Three units of our instrument have a bay for an optional interface card. Where no card is fitted, the bay's opening in the rear panel must be closed, since there are mains parts inside and a finger would fit through.

The panel is 1 mm steel. From the middle of the opening: the opening is 128 mm wide and 14 mm high, and threaded M3 holes lie 70 mm to each side and 3 mm above the middle. Vent slots begin 79.5 mm to either side. A port cap reaches up to 14.5 mm below the middle. The panel ends 20.5 mm above it, but from 12 mm above the middle the unit's plastic top covers the panel, with a gap of only 0.5 mm between them.

It must come off with a screwdriver when a card is added, and hands will touch it while plugging in cables. No load beyond a push with a finger. 4,500 a year.

A flat plate does the job, so it is laser cut from 1 mm galvanised steel, with no bends and no tool. Steel keeps the earthed metal case closed.

At 150 x 22 mm it overlaps the opening by 11 mm at each end and 4 mm above and below. The ends need the larger overlap because the screws sit there. The plate still stops 4.5 mm short of the vent slots, 3.5 mm above the port cap and 1 mm below the plastic top.

Two 3.4 mm holes, 140 mm apart and 3 mm above the middle, match the panel's threads and leave 0.4 mm of play for M3. Outside each hole 3.3 mm of sheet remains.

The corners have a 1 mm radius, and the outline is broken by 0.25 mm on both faces. No edge then cuts a hand, and the plate can be fitted either face out.

CAD program (OpenSCAD, mm):

```openscad
// Slot cover.

$fn = 96;

SHEET = 1;
EDGE_BREAK = 0.25;
SLOT_COVER = [150, 22];
SLOT_SCREWS = [[-70, 3], [70, 3]];
CORNER_R = 1;
SCREW_D = 3.4;
eps = 0.01;

// Rounded plate with both rims chamfered
module pad(size, depth, r, edge) {
    hull()
        for (x = [-1, 1], y = [-1, 1])
            translate([x * (size[0] / 2 - r), y * (size[1] / 2 - r), 0]) {
                cylinder(h = depth, r = r - edge);
                translate([0, 0, edge])
                    cylinder(h = depth - 2 * edge, r = r);
            }
}

module holes(d, depth, at) {
    for (p = at)
        translate([p[0], p[1], -eps])
            cylinder(h = depth + 2 * eps, d = d);
}

module cover() {
    difference() {
        pad(SLOT_COVER, SHEET, CORNER_R, EDGE_BREAK);
        holes(SCREW_D, SHEET, SLOT_SCREWS);
    }
}

cover();
```
